Please close the back of a small plug-on terminator and seal in its resistor. People will also pull the terminator off by this part, with up to 22 N.

Take the step on the terminator's body as x = 0, backwards positive. Behind it stands a spigot 5.1 x 10.4, corner radius 0.6, 13.5 long, with a hatch in one broad side. The other side has a catching nub at x 7.1, 1.5 off centre, 0.4 high and 1.8 wide. A gate stub, up to 0.5 high, may remain on the spigot's end near one narrow edge.

Ahead of the step, a shroud 5.1 thick runs to x -8.5, with an open keyway in one broad side. Latch arms, also 5.1 thick, arch out to 8.3 either side of the middle and are squeezed inwards by 1. Cover the keyway and the gaps under the arms, but leave the arms reachable.

It must pass a 20 mm hole. UL 94 V-0; 10,000 a year.

Epoxy does the sealing, so the pocket leaves room for it: 0.05 mm at the bottom, growing with the draft to 0.17 mm at the mouth. About 340 mm² of bond sees only 22 / 340 = 0.06 MPa. Epoxy on polyamide still needs testing, so a window also catches the nub and holds the cap while the adhesive cures. A recess clears the gate stub.

Two thin cheeks reach forward on either side of the shroud and cover the keyway and the gaps. They stop 6.2 mm from the middle, so the arms stand 2.1 mm proud for the fingers.

The tail narrows to a 1.2 mm edge. Hollows in both faces give a grip and thin the thick end to a 1.4 mm web, so it cools more evenly.

It is moulded flat in PA6 V0; the mould halves form window and hollows, and one slide the pocket.

The part in CadQuery (millimetres):

```python
"""End cap.

The step on the terminator's body lies at x = 11 here, not at 0; x runs backwards.
The spigot's hatch faces +y and its nub -y; the gate stub lies towards +z.
"""

import math

import cadquery as cq

DRAFT = 0.5
PLAY = 0.05
BODY_R = 0.6
COLLAR_X = 2.5
COLLAR_T = 6.6
CAP_X = 11
ARCH_X = 8.2
ARCH_R = 4.1
SPIGOT_X = 24.5
SPIGOT_T = 5.1
SPIGOT_H = 10.4
STUB_L = 0.6
STUB_T = 3.2
STUB_H = 1.2
CAP_T, CAP_H, CAP_R, WEDGE_X, TIP_X, TIP_T = 6.8, 12.4, 0.9, 25.5, 33.5, 1.2
HOLLOW_H, HOLLOW_R, WINDOW_X, WINDOW_Z, WINDOW_L, WINDOW_H = 9.5, 2.2, 19, -1.5, 2.2, 2


def cap_pocket():
    """Room for the spigot, the adhesive round it and the stub of its gate, and the gap between the cheeks."""
    floor_x = SPIGOT_X + PLAY
    room = (
        cq.Workplane("ZY", origin=(floor_x, 0, 0))
        .placeSketch(cq.Sketch().rect(SPIGOT_H + 2 * PLAY, SPIGOT_T + 2 * PLAY).vertices().fillet(BODY_R))
        .extrude(floor_x - CAP_X, taper=-DRAFT)
    )
    stub = (
        cq.Workplane("YZ", origin=(floor_x, 0, (SPIGOT_H - STUB_H) / 2 + PLAY))
        .rect(STUB_T, STUB_H)
        .extrude(STUB_L - PLAY, taper=DRAFT)
    )
    slope = math.tan(math.radians(DRAFT))
    y_cap = SPIGOT_T / 2 + PLAY + (floor_x - CAP_X) * slope
    y_collar = SPIGOT_T / 2 + PLAY + (floor_x - COLLAR_X) * slope
    gap = (
        cq.Workplane("XY")
        .polyline([(COLLAR_X, -y_collar), (CAP_X, -y_cap), (CAP_X, y_cap), (COLLAR_X, y_collar)])
        .close()
        .extrude(CAP_H, both=True)
    )
    return room.union(stub).union(gap)


body = (
    cq.Workplane("YZ", origin=(CAP_X, 0, 0))
    .rect(CAP_T, CAP_H)
    .extrude(TIP_X - CAP_X)
    .edges("|X")
    .fillet(CAP_R)
)

wedge = (
    cq.Workplane("XY")
    .polyline([(WEDGE_X, CAP_T / 2), (TIP_X, TIP_T / 2), (TIP_X, CAP_T / 2)])
    .close()
    .extrude(CAP_H, both=True)
)

hollow = (
    cq.Workplane("XY", origin=(WEDGE_X, TIP_T / 2 + CAP_T / 2 + 2 * PLAY, 0))
    .box(2 * (TIP_X - WEDGE_X), CAP_T, HOLLOW_H, centered=(False, True, True))
    .edges()
    .fillet(HOLLOW_R)
)

# cheeks that close the keyway and the room under the latch arms
arch_angle = math.atan2(CAP_R, CAP_X - ARCH_X)
arch_run = ARCH_R * math.tan(arch_angle / 2)
arch_x0 = ARCH_X - arch_run
arch_x1 = ARCH_X + arch_run * math.cos(arch_angle)
arch_z1 = CAP_H / 2 - arch_run * math.sin(arch_angle)
cheek = (
    cq.Workplane("XZ")
    .moveTo(COLLAR_X, -CAP_H / 2)
    .lineTo(arch_x0, -CAP_H / 2)
    .tangentArcPoint((arch_x1, -arch_z1), relative=False)
    .lineTo(CAP_X, CAP_R - CAP_H / 2)
    .lineTo(CAP_X, CAP_H / 2 - CAP_R)
    .lineTo(arch_x1, arch_z1)
    .tangentArcPoint((arch_x0, CAP_H / 2), relative=False)
    .lineTo(COLLAR_X, CAP_H / 2)
    .close()
    .extrude(COLLAR_T / 2, both=True)
)

# catches on the nub, over the spigot's closed wall
window = cq.Workplane("XY", origin=(WINDOW_X, -CAP_T, WINDOW_Z)).box(
    WINDOW_L, CAP_T, WINDOW_H, centered=(True, False, True)
)

result = (
    body.cut(wedge)
    .cut(wedge.mirror("XZ"))
    .cut(hollow)
    .cut(hollow.mirror("XZ"))
    .union(cheek)
    .cut(cap_pocket())
    .cut(window)
)
```
